- Holds an infrared distance sensor at the corner of an electronics tray, looking outward over the tray's edge.
- Datum: the tray's top face at its edge, with X pointing outward.
- Tray: 2 mm steel, with one 3.4 mm hole for an M3 screw at X = −17.
- Sensor: 3.6 g, flat back, two ears with 3.2 mm holes 37 mm apart, one above the other. It hangs by its upper ear, 50 mm above the tray. Its back must stand at least 5 mm outside the edge.
- Load: the pull of three thin leads, and a knock of 10 N at the ear during carrying.
- It is in view and should look slight. Indoors.
- One is needed.

The screw is inside the edge and the sensor outside it, so the part needs a foot, a rise and a step outward. A single strip 8 mm wide does all three. It is laser-cut from S235 and bent three times, with an inner radius of 3 mm, equal to its thickness.

The foot lies flat on the tray. The strip rises, leans out by 8 mm between 19 and 38 mm up, and goes on straight to 56 mm. The sensor's back then stands 7.5 mm outside the edge.

The thickness of 3 mm comes from the knock. 10 N at 50 mm is 500 N mm, and the weakest section is at the foot's screw hole, 4.6 × 3 mm: 500 / 6.9 = 72 MPa, well below yield.

Both holes are 3.4 mm for M3. With one screw in the foot, the stalk can be turned to aim the sensor, but a hard knock can turn it too.

CAD program (CadQuery, mm):

```python
"""Sensor stalk. The origin is on the tray's top face, 2 mm inside its edge; X points outward."""

import math

import cadquery as cq

M3_CLEAR = 3.4
STALK_W, STALK_T, STALK_FOOT, STALK_SCREW, STALK_KNEES, STALK_OUT, STALK_EAR, STALK_H = 8, 3, 21, -15, (19, 38), 8, 50, 56

half = STALK_T / 2
lean = math.atan2(STALK_OUT, STALK_KNEES[1] - STALK_KNEES[0])
miter = half * math.tan(lean / 2)

# Sharp corners of each bend: (inside, outside)
heel = (-half, STALK_T), (half, 0)
low_knee = (half, STALK_KNEES[0] - miter), (-half, STALK_KNEES[0] + miter)
high_knee = (STALK_OUT - half, STALK_KNEES[1] + miter), (STALK_OUT + half, STALK_KNEES[1] - miter)

stalk = (
    cq.Workplane("XZ")
    .polyline([
        (-STALK_FOOT, 0),
        heel[1],
        low_knee[0],
        high_knee[1],
        (STALK_OUT + half, STALK_H),
        (STALK_OUT - half, STALK_H),
        high_knee[0],
        low_knee[1],
        heel[0],
        (-STALK_FOOT, STALK_T),
    ])
    .close()
    .extrude(STALK_W / 2, both=True)
)

# Sheet bent at an inner radius of its thickness
for bend in (heel, low_knee, high_knee):
    for (x, z), radius in zip(bend, (STALK_T, 2 * STALK_T)):
        stalk = stalk.edges(cq.selectors.NearestToPointSelector((x, 0, z))).fillet(radius)

foot_hole = cq.Workplane("XY", origin=(STALK_SCREW, 0, 0)).circle(M3_CLEAR / 2).extrude(STALK_T, both=True)
ear_hole = cq.Workplane("YZ", origin=(STALK_OUT, 0, STALK_EAR)).circle(M3_CLEAR / 2).extrude(STALK_T, both=True)

result = stalk.cut(foot_hole).cut(ear_hole)
```
